- Holds two proximity switches that report the bottom and top positions of a lifting table under a blow moulding die.
- Datum: the top of the steel seat plate on which the post stands, and the lifting cylinder's axis.
- Table: 30 mm thick, with its side edge 120 mm from the axis. Its underside travels from 150 to 400 mm above the seat.
- Switches: M18 x 1, 65 mm long, range 5 mm, each with one lock nut. The nut's seat is 27 mm behind the sensing face. Working gap to the table's edge: 3 mm.
- Each switch should change over within about 5 mm of its end position.
- Place: 300 mm from the axis along the table.
- Load: an accidental push of 100 N at the upper switch must not upset the signal or let the table touch it.
- 40 a year.

Two switches have to face the edge of a table that rises 250 mm, so one upright with two threaded holes is enough.

It is S235 flat bar, 60 x 20 mm, sawn to 460 mm, drilled, tapped and welded to the seat. At 40 a year, stock bar needs no other shaping.

The holes are 155 and 425 mm above the seat. The lower one is 5 mm above the resting table's underside, and the upper one 5 mm below the raised table's top, so each switch changes over about 5 mm from its end position.

The post's outer face is 150 mm from the axis: 120 to the table's edge, 3 of gap and 27 of switch. The nut seats there and sets the gap.

Thickness follows from the push. At 20 mm, 100 N bends the post by 100 x 425³/(3 x 210,000 x 40,000) = 0.3 mm, which keeps the gap between 2.7 and 3.3 mm. A switch with a rated range of 5 mm is only sure to work up to 81% of it, 4.05 mm. A 12 mm bar would bend 1.4 mm and open the gap to 4.4 mm, which exceeds that by about 0.4 mm. An 8 mm bar would bend 4.8 mm and touch the table.

The model, in CadQuery:

```python
"""Switch post.

The origin is on the seat's top, in the middle of the post's inner face: 130 mm from the cylinder's axis
and 300 mm along the table. +X points away from the table.
"""

import cadquery as cq

SWITCH_THREAD = (18, 1)
FOOT_T = 20
BED_BOX = (200, 400, 10)
BED_TOP = FOOT_T + BED_BOX[1]
BLOW_SEAT, BLOW_TABLE, BLOW_TABLE_Z, BLOW_STROKE = (760, 700, 30), (240, 1600, 30), 600, 250
SWITCH_POST = (20, 60, 460)
BLOW_SWITCHES = [(0, BLOW_TABLE_Z - BED_TOP - BLOW_SEAT[2] + rise) for rise in (5, BLOW_STROKE + BLOW_TABLE[2] - 5)]

result = (
    cq.Workplane("YZ")
    .box(SWITCH_POST[1], SWITCH_POST[2], SWITCH_POST[0], centered=(True, False, False))
    .pushPoints(BLOW_SWITCHES)
    .circle(SWITCH_THREAD[0] / 2)
    .cutThruAll()
)
```
